Thirty times a year we need the fixed housing that holds a slewing arm's reducer under a steel deck and lets its 80 mm spindle rise through. Taking the slew axis and the deck's top as datum, the deck is 12 mm thick with a 120.3 mm hole and six countersunk M8 screws on a 150 mm circle; the reducer's face lies 126 mm down, with a 90 mm pilot 3 mm high and six M4 screws on a 102 mm circle, each in line with an M8 screw; and a lip seal of 80 × 100 × 10 mm must sit at the top, just under a spindle flange whose underside is 71 mm up. The arm brings up to 204 N m of slewing torque and 90 N m of tilting moment, and broth and steam reach everything above the deck.

All the interfaces are concentric, so this is a turned part, made from thick 6061 tube to save boring out a solid bar. It is anodised before the seal goes in, as salty broth would pit bare metal where it stands against the stainless deck. The bore and the seal's pocket are turned to have their fits after the coat.

The body is 120 mm outside and 90 mm inside, which fits the deck's hole and the reducer's pilot and leaves 5 mm round the spindle. At 204 N m its shear stress is 204,000 × 60 / 13.9 million = 0.9 MPa. The 15 mm wall is there for the M4 threads, 14 mm deep, which keep 4 mm of metal toward the bore. The six M4 screws are the weak spot, as they hold the torque by friction: stainless ones, at about 3 kN each, would hold 6 × 3,000 × 0.15 × 0.051 = 138 N m, and the reducer would slip before 204. So they are of class 10.9, on washers, and at 6 kN each hold 275 N m.

A flange of 170 × 12 mm bears on the deck from below and is tapped M8 right through, so the screws go in from above and need no nuts. It is bedded in food-grade sealant, also round the screws, or a puddle would run down their threads and the 0.15 mm gap round the body.

The body ends 70 mm above the deck, 1 mm under the spindle's flange. There a 100 mm pocket, 10 mm deep, takes the seal well above any puddle on the deck.

The part in CadQuery (millimetres):

```python
"""Ladle pedestal, anodised 6061, upright on the slew axis. z = 0 is the reducer's face; the deck's top is at z = 126."""

import cadquery as cq

PITCH = {3: 0.5, 4: 0.7, 5: 0.8, 6: 1.0, 8: 1.25, 10: 1.0, 12: 1.75, 14: 1.5, 16: 1.5, 20: 1.5, 22: 1.5, 32: 1.5}
CORE = {3: 2.5, 4: 3.3, 5: 4.2, 6: 5.0, 8: 6.8}
DECK_Z = 620
DECK_T = 12
TOP = 690  # the pedestal's upper end, above the floor like DECK_Z
SERVO_ANGLE = 30  # the reducer's turn about the slew axis
PEDESTAL_D, PEDESTAL_BORE, PEDESTAL_L = 120, 90, 196
FLANGE_D, FLANGE_T, FLANGE_PCD = 170, 12, 150
SLEW_SEAL = (80, 100, 10)
REDUCER_PCD = 102


def make_pedestal():
    r, bore, seal, under_deck = PEDESTAL_D / 2, PEDESTAL_BORE / 2, SLEW_SEAL[1] / 2, DECK_Z - DECK_T - TOP + PEDESTAL_L
    flange, flange_z = FLANGE_D / 2, under_deck - FLANGE_T

    # The half section through (radius, z), with its chamfers
    pedestal = (
        cq.Workplane("XZ")
        .polyline([
            (bore, 1), (bore + 1, 0),
            (r - 1, 0), (r, 1),
            (r, flange_z),
            (flange - 0.5, flange_z), (flange, flange_z + 0.5),
            (flange, under_deck - 0.5), (flange - 0.5, under_deck),
            (r, under_deck),
            (r, PEDESTAL_L - 2), (r - 2, PEDESTAL_L),
            (seal + 1, PEDESTAL_L), (seal, PEDESTAL_L - 1),
            (seal, PEDESTAL_L - SLEW_SEAL[2]),
            (bore, PEDESTAL_L - SLEW_SEAL[2]),
        ])
        .close()
        .revolve(360, (0, 0, 0), (0, 1, 0))
    )

    flange_holes = (
        cq.Workplane("XY", origin=(0, 0, flange_z))
        .polarArray(FLANGE_PCD / 2, -SERVO_ANGLE, 360, 6)
        .circle(8 / 2)
        .extrude(FLANGE_T)
    )
    pedestal = pedestal.cut(flange_holes)

    # Blind threads, with their core holes three pitches deeper
    return (
        pedestal.faces("<Z").workplane(origin=(0, 0, 0))
        .polarArray(REDUCER_PCD / 2, 30, 360, 6)
        .cboreHole(CORE[4], 4, 14, 14 + 3 * PITCH[4])  # for screws of class 10.9 on washers, which hold the slewing torque by friction
    )


result = make_pedestal()
```
